An antenna mast on a drone stands up for flight and folds flat to one side for transport. You design its lower end, the moving half of the hinge. Heights are from the underside of the fixed base.

The base has a slot 4 mm wide with its floor at 8 mm, and a fixed 2.5 mm pin across it at 12 mm. Its top is at 16 mm and is 10 mm across, with a 0.5 mm chamfer round the edge. The mast must stop by itself when upright and again at 90°.

A collar with an M8 × 1.25 thread runs on your part. Locked, its thread lies from 19 to 30 mm. It must rise 12.5 mm to free the hinge and still hold on by its thread. The mast itself is a carbon tube, 4 mm outside, bonded in. It carries a 33 g antenna with a compass, so loads are about 0.2 N m. 200 a year.

One 8 mm round bar can be thread, hinge and stop together. I turn it from 6061-T6, which is non-magnetic, 27 mm long, with the M8 thread up to its top at 35 mm. Raised by 12.5 mm, the collar still has over two threads.

The lower end is milled to a 3.9 mm blade, which leaves 0.1 mm of play in the slot. Its heel does the stopping. On one side it stays square and lands on the slot's floor when the mast is upright. On the other it is rounded to 4 mm about the pin, so it rolls past the floor as the mast folds. At 90° the blade's straight edge, still round from the bar, meets the same floor along a line.

The blade runs up to 18.2 mm, so the full-width part clears the base's corners by 0.4 mm in the swing. The pin's hole is 2.53 mm, a running fit. The tube has a 4.1 mm bore, 12 mm deep, with about 1.2 mm of metal left under the thread.

CAD program (CadQuery, mm):

```python
"""Mast knuckle. Threaded M8 for the collar. Its blade has a square heel, which stops the mast upright, and a round one, on which it folds."""

import cadquery as cq

FOLD_PLAY = 0.1
MAST_D = 14
MAST_STEP = 8
MAST_SLOT = 4
MAST_PIN_RUN = 2.53
MAST_THREAD = 8
MAST_PIVOT = MAST_STEP + MAST_THREAD / 2
KNUCKLE_TOP = 35
KNUCKLE_SHOULDER = 18.2
ROD_SOCKET = 12
ROD_BORE = 4.1

knuckle = (
    cq.Workplane("XY", origin=(0, 0, MAST_STEP))
    .circle(MAST_THREAD / 2)
    .extrude(KNUCKLE_TOP - MAST_STEP)
    .faces(">Z")
    .chamfer(0.9)
)

for side in (1, -1):
    cheek = cq.Workplane("XY").box(MAST_D, MAST_D, MAST_D, centered=(True, True, False))
    knuckle = knuckle.cut(
        cheek.translate((0, side * (MAST_SLOT - FOLD_PLAY + MAST_D) / 2, KNUCKLE_SHOULDER - MAST_D))
    )

pivot = cq.Workplane("XZ", origin=(0, 0, MAST_PIVOT))
round_heel = pivot.circle(MAST_THREAD / 2).extrude(MAST_D, both=True)
corner = (
    pivot.center(-MAST_D / 2, -MAST_D / 2)
    .rect(MAST_D, MAST_D)
    .extrude(MAST_D, both=True)
    .cut(round_heel)
)
pin = pivot.circle(MAST_PIN_RUN / 2).extrude(MAST_D, both=True)

result = (
    knuckle.cut(corner)
    .cut(pin)
    .faces(">Z")
    .workplane(origin=(0, 0, KNUCKLE_TOP))
    .hole(ROD_BORE, ROD_SOCKET)
)
```
